Design the hinge-side upright of a glazed cabinet door, 972 mm high and about 6 kg. Datum: the door's lower outer corner, and the cabinet frame's face.

The door's face stands 15 mm in front of the frame. The opening's edge is at x = 8 mm, and its lower and upper edges are 8 mm inside the door's ends. Two rails, 62 mm high, meet the upright at x = 62 with their front shoulders. Their tenons are 6.8 mm thick, 23.8 long from there and 52 high from the door's ends, with their front faces 7 mm in front of the frame. In the 10 mm next to the door's ends the tenons are only 4.5 mm thick, as the rails are rebated there from behind. The rails' back shoulders lie at x = 52, and their backs 7 mm behind the frame's face.

A 4 mm pane has its edge at x = 54. It needs 1 mm of silicone in front and a bead 9 mm thick behind, ending 7 mm behind the frame's face.

The hinge axis is at x = -6.5, 9.5 mm in front of the frame. Its 6 mm threaded shanks reach 35 mm from the axis, at heights 141 and 847. Paint must not bind the door. 200 a year.

The pane, its bed and its bead need 14 mm of depth behind a front edge 8 mm thick, so the upright is 22 mm thick. It is pine, 62 mm wide, sawn and then routed.

A rebate 10 mm wide lets the back enter the opening with 2 mm of play. The lip left in front is 14 mm thick and stands 1 mm off the frame, so paint cannot bind it. At the ends the gap is 2.5 mm.

The glass rebate is 10 mm wide, which leaves 2 mm beside the pane. The mortises are 7 mm wide, 24 deep and open at the ends, so the cutter runs in from outside.

The shank holes start near the middle of the lip and slant back by 10°, into the full thickness. They are 4.2 mm wide and end 2 mm beyond the shanks. The outer front edges have a 3 mm radius. A 2 mm chamfer on the inner edge stops at the rails.

The part in OpenSCAD (millimetres):

```openscad
// Upper hinge stile left.

$fn = 96;

PILOT = [[2.5, 1.8], [3, 2.1], [3.5, 2.5], [4, 2.8], [6, 4.2]];  // drill for each wood thread
LAP = 8;
PLAY = 2;
DOOR_H = 972;
HINGE_IN = 133;
CHAMFER = 2;
DOOR_T = 22;
LIP = 15;
STILE_W = 62;
EDGE_R = 3;
REBATE = LAP + PLAY;
LIP_GAP_HINGE = 1;
LIP_GAP_RAIL = 2.5;
GROOVE = 7;
MORTISE_DEEP = 24;
GLASS_REBATE = 10;
HINGE_OUT = 6.5;
HINGE_Y = 9.5;
SHANK_D = 6;
SHANK_L = 35;
SHANK_Z = 8;
SHANK_SLANT = 10;
FAR = 2500;  // a cut that runs out of the piece
eps = 0.01;

function over(start) = [start, FAR];
function under(end) = [-FAR, end];

module block(x, y, z) {
    translate([x[0], y[0], z[0]])
        cube([x[1] - x[0], y[1] - y[0], z[1] - z[0]]);
}

// door section of width w, both corners of the lip face rounded
module section(w) {
    hull() {
        for (x = [EDGE_R, w - EDGE_R])
            translate([x, EDGE_R - LIP]) circle(r = EDGE_R);
        translate([0, EDGE_R - LIP]) square([w, DOOR_T - EDGE_R]);
    }
}

// the inner edge stays square, so the cross section runs on past it
module blank() {
    intersection() {
        linear_extrude(DOOR_H) section(2 * STILE_W);
        translate([STILE_W, 0, 0])
            rotate([0, -90, 0])
                linear_extrude(STILE_W) section(DOOR_H);
    }
}

module chamfer() {
    r = CHAMFER + 1;
    reach = DOOR_H / 2 - STILE_W + CHAMFER - r;
    hull()
        for (z = [-reach, reach])
            translate([STILE_W + 1, -LIP - eps, DOOR_H / 2 + z])
                rotate([-90, 0, 0])
                    cylinder(h = CHAMFER + 2 * eps, r1 = r + eps, r2 = r - CHAMFER - eps);
}

module mortise(z) {
    r = GROOVE / 2 - 0.1;
    hull()
        for (y = [-GROOVE + r, -r], end = [z[0] + r, z[1] - r])
            translate([STILE_W - MORTISE_DEEP, y, end])
                rotate([0, 90, 0])
                    cylinder(h = FAR, r = r);
}

difference() {
    blank();

    // chamfer on the inner edge, stopped at the rails
    chamfer();

    // lip rebate
    block(under(REBATE), over(-LIP_GAP_HINGE), [-FAR, FAR]);

    // end rebate
    for (z = [under(REBATE), over(DOOR_H - REBATE)])
        block([-FAR, FAR], over(-LIP_GAP_RAIL), z);

    // glass rebate
    block(over(STILE_W - GLASS_REBATE), over(-GROOVE), [-FAR, FAR]);

    // mortise
    reach = STILE_W - GLASS_REBATE + GROOVE / 2;
    for (z = [under(reach), over(DOOR_H - reach)])
        mortise(z);

    // The shank of a door's hinge half slants from the lip into the full thickness of the stile.
    for (z = [HINGE_IN, DOOR_H - HINGE_IN])
        translate([-HINGE_OUT, -HINGE_Y, SHANK_Z + z])
            rotate([0, 90, SHANK_SLANT])
                cylinder(h = SHANK_L + 2, d = lookup(SHANK_D, PILOT));
}
```
